We need 300 rear walls a year for the 220 L oil tank of a press brake, which is built in between two frame plates 2700 mm apart; floor underside and cover rim lie 381 mm apart. From the middle of the lower edge, x to the right seen from outside and z up, the wall takes pipe spigots of 41.91 mm at (-100, 228), 34 mm at (-270, 190) and 18 mm at (8, 335) and (-57, 45), and an oil level glass with two M12 bolts, 21 mm long, at x -1100, z 211.5 and 338.5. A shelf outside, 127 mm up between x 530 and 780, holds an 80 kg motor pump 180 mm from the wall, and everything must stay tight against mineral oil without pressure.

The wall closes the tank, locates five fittings and carries the pump's overhang, 800 N x 0.18 m = 144 N m. A flat plate does all this. I cut it by laser from 7.94 mm S235, which welds easily to the frame plates, floor, rim and shelf.

It is 2700 x 381 mm, so it fills the opening and needs no folded edges. The spigot holes are about 0.4 mm larger than the spigots: 42.3, 34.4 and twice 18.4 mm. Each fitting drops in and is located before it is welded round.

The level glass gets two M12 threads in the wall itself. The plate gives 7.94 / 1.75 = 4.5 turns, enough for a light glass, and no nut has to be held inside the tank. These two holes are drilled and tapped after cutting; the rest come straight from the laser. The wall is painted once the tank is welded.

The part in CadQuery (millimetres):

```python
"""Tank rear wall.

z is the height over the shop floor: the wall's lower edge, from which the brief measures, lies at z = 1825.
The outer face is y = 0, and y runs into the tank.
"""

import cadquery as cq

SIDES = (-1, 1)
G14 = 13.16
G12 = 20.96
G34 = 26.44
INNER = 1350  # half the distance between the uprights
TANK_Z = (1825, 2206)
TANK_T = 7.94
BOSS_SIZES = {G14: (26, 18), G12: (50, 34), G34: (48, 38)}
SUCTION, COCK, BYPASS, RELIEF_INLET = (-100, 2053), (-270, 2015), (8, 2160), (-57, 1870)  # x and z on the rear wall
LEVEL_AT = (-1100, 2100)
LEVEL_C = 127  # bolts apart


def drill(points, d):
    return cq.Workplane("XZ").pushPoints(points).circle(d / 2).extrude(-TANK_T)


def boss_hole(thread):
    return BOSS_SIZES[thread][1] + 0.4


wall = (
    cq.Workplane("XY")
    .workplane(offset=TANK_Z[0])
    .box(2 * INNER, TANK_T, TANK_Z[1] - TANK_Z[0], centered=(True, False, False))
)
for point, d in ((SUCTION, 42.3), (COCK, boss_hole(G12)), (BYPASS, boss_hole(G14)), (RELIEF_INLET, boss_hole(G14))):
    wall = wall.cut(drill([point], d))
wall = wall.cut(drill([(LEVEL_AT[0], LEVEL_AT[1] + s * LEVEL_C / 2) for s in SIDES], 12))

result = wall
```
